Needed: 2,000 port blocks a year for a 207 bar cylinder. Each is welded onto a 62 mm round steel body, over a 6 mm oil hole, and turns the oil through a right angle so that the hose lies along the cylinder.

Datum is the body's crown at the oil hole. The hose side is a G1/4 adaptor to ISO 1179 with 12 mm of thread, a 19 mm hexagon and a captive seal under it. The hose end behind it has a nut of 19 mm across flats and an 18 mm ferrule, and none of this may touch the body. A sheet cover passes 37 mm above the crown and is 60 mm wide inside.

The block is milled from S355 bar, because it must weld to the body and hold a thread. It is 28 mm long, 25 mm wide, and rises 32 mm above the crown, 5 mm under the cover.

The thread's axis is 19 mm up. The hexagons' corners reach 11 mm from it, so the adaptor and the hose end clear the body by 8 mm. A 19 mm open spanner has a head about 40 mm wide, which would touch the body if held level, so it goes on from above, with the cover off.

The underside is hollowed to the body's 31 mm radius. Its sides reach down round the curve, so the weld has an even gap all round.

The G1/4 thread is 14.2 mm deep for the adaptor's 12 mm. The drilling goes on to 21 mm, where a 6 mm hole drops to the body. At the sides 5.9 mm of wall remain: 20.7 × 13.2 / (2 × 5.9) = 23 MPa. The end face is flat and 25 mm wide, for the captive seal.

The part in FreeCAD (millimetres):

```python
"""Port. x along the cylinder, z = 0 on the body's crown, x = 0 at the oil hole; the thread faces -x."""

import FreeCAD as App
import Part
from FreeCAD import Vector

BARREL_D = 62
OIL_D = 6
PORT_L, PORT_W, PORT_H, PORT_SKIRT, PORT_AXIS, PORT_FACE = 28, 25, 35, 3, 19, 18
G14_D = 13.157
G14_CORE = 11.8
G14_TAPPED = 14.2
G14_DRILLED = 21

X = Vector(1, 0, 0)

barrel = Part.makeCylinder(BARREL_D / 2, PORT_L, Vector(-PORT_FACE, 0, -BARREL_D / 2), X)
oil = Part.makeCylinder(OIL_D / 2, PORT_H, Vector(0, 0, PORT_AXIS), Vector(0, 0, -1))

mouth = Vector(-PORT_FACE, 0, PORT_AXIS)
core = Part.makeCylinder(G14_CORE / 2, G14_DRILLED, mouth, X)
thread = Part.makeCylinder(G14_D / 2, G14_TAPPED, mouth, X)

port = Part.makeBox(PORT_L, PORT_W, PORT_H, Vector(-PORT_FACE, -PORT_W / 2, -PORT_SKIRT))
port = port.cut(barrel).cut(core).cut(thread).cut(oil).removeSplitter()

result = port
Part.show(result)
```
